- Closes the gap above the feed plate of a cable stripper, while the operator still sees the blades turn.
- Datum: the feed plate's top edge, and the middle of the machine's width.
- Gap to close: 69 high, up to a cover's lower edge.
- Lies on the faces of two side plates, each 25 thick and centred at ±235. Each has M6 threads at heights 12 and 34.
- Blades of 70 diameter turn behind it, their nearest edge 40 from the side plates' faces.
- On the operator's side a switch box stands 4 from those faces.
- At the positive end a chain guard's M6 screw runs across the machine at height 15, 19 in front of the faces. It needs a support whose outer side is at 250.
- ISO 13857 applies. 500 a year.

Sight and safety meet in narrow slots. ISO 13857 lets a slot of up to 6 mm stand 10 mm from a danger point, and the blades are 40 mm away. I cut 23 upright slots, 40 x 6, at 18 mm pitch, leaving bars 12 mm wide.

The sheet is 2 mm DC01, so the bars resist a push and the switch box still clears it by 2 mm. At 66 high it leaves a gap of 1 to 2 mm above and below. It spans both side plates, and four 6.6 mm holes take their screws.

The chain guard's screw needs a face at right angles. I fold the positive end forward into an ear 28 deep instead of welding on a bracket. Its outer side lies at 250, with one 6.6 mm hole. The part is laser cut and folded once.

The part in CadQuery (millimetres):

```python
"""Finger guard, lying flat.

x runs along the machine's width from its middle, y is up from the guard's lower edge, which lies 2 above the feed plate's top edge,
and z runs from the sheet's front toward the blades. Heights among the constants are from the floor, with the feed plate's top edge at 702.
"""

import math
import cadquery as cq

STAND_Y = 250
SHEET = 2
GUARD_T = 1.2
CORNER_R = 3
CLEARANCE = {4: 4.5, 5: 5.5, 6: 6.6, 8: 9, 10: 11, 12: 13.5}
HOUSING_X = 123
HOUSING_Y = 235
HOUSING_T = 25
HOUSING_OUT = HOUSING_Y + HOUSING_T / 2
EAR_TOP = 770
FAR_GUARD = [(-54, 604, 138), (-54, 630, 138), (268, 460, 68)]
TAB_HOLE = 13
FINGER_TAB_X = -142
FINGER_LOW, FINGER_SCREWS, FINGER_SLOT, FINGER_PITCH, FINGER_SLOTS = 704, (714, 736), (40, 6), 18, 23
FINGER_EAR = 28  # folded forward at the positive end, for the chain guard's screw
SIDES = (-1, 1)

high = EAR_TOP - FINGER_LOW

# The chain guard's screw hole lies inside the upper left arc of that guard's rim
arc_x, arc_z, arc_r = FAR_GUARD[1]
tab_z = arc_z + math.sqrt((arc_r - GUARD_T - TAB_HOLE) ** 2 - (FINGER_TAB_X - arc_x) ** 2)

# Folded sheet, with an inside radius of one thickness
guard = (
    cq.Workplane("XZ")
    .moveTo(-HOUSING_OUT, 0)
    .lineTo(STAND_Y - 2 * SHEET, 0)
    .tangentArcPoint((SHEET, -SHEET))
    .lineTo(STAND_Y - SHEET, -FINGER_EAR)
    .lineTo(STAND_Y, -FINGER_EAR)
    .lineTo(STAND_Y, -SHEET)
    .tangentArcPoint((-2 * SHEET, 2 * SHEET))
    .lineTo(-HOUSING_OUT, SHEET)
    .close()
    .extrude(-high)
    .edges("(|Z and <X) or (|X and <Z)")
    .fillet(CORNER_R)
)

# Finger slots
guard = guard.cut(
    cq.Workplane("XY", origin=(0, high / 2, 0))
    .rarray(FINGER_PITCH, 1, FINGER_SLOTS, 1)
    .slot2D(*FINGER_SLOT, angle=90)
    .extrude(SHEET)
)

# Screws to the side plates
guard = guard.cut(
    cq.Workplane("XY")
    .pushPoints([(s * HOUSING_Y, z - FINGER_LOW) for s in SIDES for z in FINGER_SCREWS])
    .circle(CLEARANCE[6] / 2)
    .extrude(SHEET)
)

# Screw of the chain guard
guard = guard.cut(
    cq.Workplane("YZ", origin=(STAND_Y, 0, 0))
    .center(tab_z - FINGER_LOW, FINGER_TAB_X + HOUSING_X + SHEET)
    .circle(CLEARANCE[6] / 2)
    .extrude(-SHEET)
)

result = guard
```
